- Housing for the controls and coin door on the front of an arcade machine.
- Datum: face of the machine's front board, on the console's centre line, at deck height. Sizes are in mm: x right, y towards the player, z up.
- Front board: bolt holes at x ±136, z −170 and −400, tightened from inside the machine. Above z −135 a frame rail stands 3.3 proud of it.
- Control deck: underside at z −1.2; screws at x ±140, y 22 and 155, and through its front lip at x ±117, z −13.
- Coin door in the front: 246 by 281, from x −131 to 115 and z −341 to −60, hinged right.
- Inner panel: two screws through the right side at y 66 and 103, z −110.
- Load: 300 N down at x −100, y 158.
- A prize opening begins at z −478; players' knees need room below.
- 300 a year.

Front and sides are one laser-cut sheet of 1.2 mm DC01, folded twice, so the visible corners need no welds. The box is 300 mm wide, 173 deep and 369 high in front. Its sides run down to 452 mm at the board, which leaves room for knees and stays clear of the prize opening.

Inward flanges 26 mm wide lie on the front board and take the four bolts. The load pulls on the upper pair with 300 × 158 / 230 = 206 N, most of it on the left; the sheet there should be tested. Above the flanges the side edges step back 3.4 mm to pass the frame rail.

Narrower flanges along the top carry the deck and its screws. The door's opening has 2 mm of gap, and 3 mm at the right, where the hinge's two leaves pass through; its 6 mm knuckle stands in front. The box is powder-coated after its inner pieces are spot-welded in.

CAD program (CadQuery, mm):

```python
"""Console box. Here y runs into the machine, so the brief's y values are negative."""

from math import radians, tan
import cadquery as cq

DOOR_GAP = 2
HINGE_GAP = 3
CONSOLE_W, CONSOLE_D, CONSOLE_H, CONSOLE_SLOPE, CONSOLE_T = 300, 173, 374, 25, 1.2
CONSOLE_BACK = 3.4
CONSOLE_BOLTS = [(x, z) for x in (-136, 136) for z in (-400, -170)]
DECK_SCREWS = [(x, y) for x in (-140, 140) for y in (-155, -22)]
LIP_SCREWS, LIP_SCREW_Z = (-117, 117), -13
COIN_DOOR_X, COIN_DOOR_Z = (-131, 115), (-341, -60)
PANEL_SCREWS = (-103, -66)
PANEL_SCREW_Z = -110


def flange(plane, width, leg, t):
    """A bend and a flat leg on a sheet's edge. plane: its origin is the sharp outer corner, the leg runs along its -x."""
    return (
        cq.Workplane(plane)
        .moveTo(0, -2 * t)
        .radiusArc((-2 * t, 0), -2 * t)
        .lineTo(-2 * t - leg, 0)
        .lineTo(-2 * t - leg, -t)
        .lineTo(-2 * t, -t)
        .radiusArc((-t, -2 * t), t)
        .close()
        .extrude(width)
    )


CONSOLE_INSIDE = CONSOLE_W / 2 - CONSOLE_T

t, half = CONSOLE_T, CONSOLE_W / 2
top, bend_y, leg = -3 * t - 1, 2 * t - CONSOLE_D, CONSOLE_D - 2 * t - CONSOLE_BACK
low = -CONSOLE_H - leg * tan(radians(CONSOLE_SLOPE))
(x0, x1), (z0, z1) = COIN_DOOR_X, COIN_DOOR_Z
high = top + CONSOLE_H

# The right half: front sheet, side, back flange and top flange
front = flange(cq.Plane((half, -CONSOLE_D, top), (1, 0, 0), (0, 0, -1)), high, half - 2 * t, t)
side = (
    cq.Workplane("YZ", origin=(CONSOLE_INSIDE, 0, 0))
    .polyline([(bend_y, top), (bend_y, -CONSOLE_H), (-CONSOLE_BACK, low), (-CONSOLE_BACK, -442), (-2 * t, -442), (-2 * t, -142), (-CONSOLE_BACK, -142),
               (-CONSOLE_BACK, top), (-12, top), (-12, top + 1), (-165, top + 1), (-165, top)])
    .close()
    .extrude(t)
)
back_flange = flange(cq.Plane((half, 0, -442), (1, 0, 0), (0, 0, 1)), 300, 24, t).edges("|Y and <X").fillet(2)
top_flange = flange(cq.Plane((half, -12, -t), (1, 0, 0), (0, -1, 0)), 153, 13, t).edges("|Z and <X").fillet(2)

box = side.union(front).union(back_flange).union(top_flange).mirror("YZ", union=True)

# Coin door opening
door_w, door_h = x1 - x0 + DOOR_GAP + HINGE_GAP, z1 - z0 + 2 * DOOR_GAP
door = (
    cq.Workplane("XZ", origin=(0, t - CONSOLE_D, 0))
    .center(x0 - DOOR_GAP + door_w / 2, z0 - DOOR_GAP + door_h / 2)
    .rect(door_w, door_h)
    .extrude(t)
    .edges("|Y")
    .fillet(1)
)

# Screw and bolt holes
bolts = cq.Workplane("XZ").pushPoints(CONSOLE_BOLTS).circle(8.7 / 2).extrude(t)
deck_screws = cq.Workplane("XY", origin=(0, 0, -2 * t)).pushPoints(DECK_SCREWS).circle(2.8 / 2).extrude(t)
lip_screws = (
    cq.Workplane("XZ", origin=(0, t - CONSOLE_D, 0))
    .pushPoints([(x, LIP_SCREW_Z) for x in LIP_SCREWS])
    .circle(2.8 / 2)
    .extrude(t)
)
panel_screws = (
    cq.Workplane("YZ", origin=(CONSOLE_INSIDE, 0, 0))
    .pushPoints([(y, PANEL_SCREW_Z) for y in PANEL_SCREWS])
    .circle(4.5 / 2)
    .extrude(t)
)

result = box.cut(door).cut(bolts).cut(deck_screws).cut(lip_screws).cut(panel_screws)
```
